Please draw a cover that keeps chips out of a lathe chuck's drive. Its back face is zero, forward positive.

It lies in a recess 106 mm across and 3 mm deep, on a ledge outside 81 mm diameter. Three M4 threads, 7.5 mm deep, sit on a 91 mm circle, midway between the jaws. A moving wedge comes within 0.5 mm behind it.

Three jaws, 120 degrees apart, stand up through this plane. Their necks are 29.95 mm wide and reach inward to 35.65 mm from the centre when closed. Jaws bolted on top of them sweep across the cover from 5.5 mm upward, so nothing may stand higher.

It carries no load beyond its own at 4,200 r/min, chips and coolant. It comes off for cleaning. Quantity: 1,000 a year.

With no load to carry, a flat sheet will do: mild steel, laser cut, with the screw holes drilled and countersunk afterwards, then blackened.

The disc is 105 mm across, 1 mm under its recess, so a laser-cut edge drops in and the countersunk screws centre it. Three notches, 31 mm wide, begin 35 mm from the centre. That leaves 0.5 mm on each side of a jaw's neck and 0.65 mm at its inner end when closed. Smaller gaps would risk rubbing.

At 4 mm the sheet takes the full depth of an M4 countersunk head, about 2.5 mm, with metal left under it. The front then stands 1 mm out of the recess and 1.5 mm below the sweeping jaws. M4 x 10 screws get 6 mm of thread.

The model, in FreeCAD:

```python
"""Front cover. Keeps chips from the wedge."""

import FreeCAD as App
import Part
from FreeCAD import Vector
from math import cos, radians, sin

JAWS = 3
JAW_ANGLES = [k * 360 / JAWS for k in range(JAWS)]
CLEARANCE = {4: 4.5, 5: 5.5, 6: 6.6, 10: 11, 12: 13.5}  # ISO 273 medium
SUNK_HEAD = {4: (8.96, 2.5), 5: (11.2, 3)}  # ISO 10642: head and key
COVER_D = 106
COVER_T = 4
COVER_PLAY = 1
COVER_NOTCH_W, COVER_NOTCH_R = 31, 35  # clears a master jaw
COVER_M = 4
COVER_PCD = 91
COVER_ANGLE = 180 / JAWS


def polar(r, angle):
    return (r * cos(radians(angle)), r * sin(radians(angle)))


def circle_of(pcd, angles):
    return [polar(pcd / 2, a) for a in angles]


COVER_HOLES = circle_of(COVER_PCD, [a + COVER_ANGLE for a in JAW_ANGLES])

cover = Part.makeCylinder((COVER_D - COVER_PLAY) / 2, COVER_T)

notch = Part.makeBox(COVER_D, COVER_NOTCH_W, COVER_T, Vector(COVER_NOTCH_R, -COVER_NOTCH_W / 2, 0))
for angle in JAW_ANGLES:
    cover = cover.cut(notch.rotated(Vector(0, 0, 0), Vector(0, 0, 1), angle))

hole_r = CLEARANCE[COVER_M] / 2
head_r = SUNK_HEAD[COVER_M][0] / 2
sink = head_r - hole_r  # depth of a 90 degree countersink
for x, y in COVER_HOLES:
    cover = cover.cut(Part.makeCylinder(hole_r, COVER_T, Vector(x, y, 0)))
    cover = cover.cut(Part.makeCone(hole_r, head_r, sink, Vector(x, y, COVER_T - sink)))

result = cover
Part.show(result)
```
